A subwoofer's voice coil needs a thin carrier that takes its force up to the cone. The copper winding is 82.7 mm tall and 1.56 mm thick, and is bonded round the carrier; heights here start at the winding's lower end. A moulded ring that leads to the cone is glued on from 96.8 to 120.8 mm. Inside stands a steel pole of 74.2 mm, outside a steel bore of 80 mm, and nothing may rub during strokes of 40 mm each way. The force peaks at 430 N and alternates at up to 100 Hz. The winding runs at about 190 °C in a strong magnetic field, where any closed conducting loop would brake the motion.

At 190 °C the carrier should spread heat as well as hold the winding, so it is aluminium, 5052-H32. Aluminium conducts, however, and a closed tube would be a shorted turn. A 1 mm seam therefore stays open over the full length.

The gap is 2.9 mm wide and the winding takes 1.56 mm of it. A 0.3 mm wall with a 75 mm bore leaves 0.4 mm to the pole and, after a thin glue line, 0.59 mm outside the winding. The wall is enough: 430 N over π × 75.3 × 0.3 = 71 mm² is 6 MPa.

It is 121.8 mm tall. It starts 1 mm below the winding, to support the last turn, and ends level with the top of the moulded ring. Strip is blanked and rolled, which gives the open seam without a cut, then anodised to insulate it from the wire.

The part in CadQuery (millimetres):

```python
"""Former. Z = 0 is its own lower end, 1 mm below the winding's, so heights on the solid are 1 mm more than in the brief. The constants that end in _Z are heights in the whole driver, from the back of its clamp ring."""

import math
import cadquery as cq

FOOT_Z = -138
BAND_Z = -96
RING_H = 5.5
SEAT_Z = BAND_Z + RING_H
FORMER_R = 37.5
FORMER_T = 0.3
SEAM = 1
FORMER_TAIL = 1
WIRE_PITCH = 0.78
TURNS = 106
ADAPTOR_H = 24
ADAPTOR_T = 2
COIL_H = TURNS * WIRE_PITCH
ADAPTOR_Z = SEAT_Z - ADAPTOR_T
PLATE_T = 20
COIL_Z = FOOT_Z - PLATE_T / 2 - COIL_H / 2
FORMER_H = ADAPTOR_Z + ADAPTOR_H - COIL_Z + FORMER_TAIL

r = FORMER_R
thickness = FORMER_T
height = FORMER_H
gap = SEAM

seam = math.degrees(gap / r)
strip = (
    cq.Workplane("XZ")
    .moveTo(r, 0)
    .rect(thickness, height, centered=False)
    .revolve(360 - seam, (0, 0, 0), (0, 1, 0))
    .rotate((0, 0, 0), (0, 0, 1), seam / 2)
)

result = strip
```
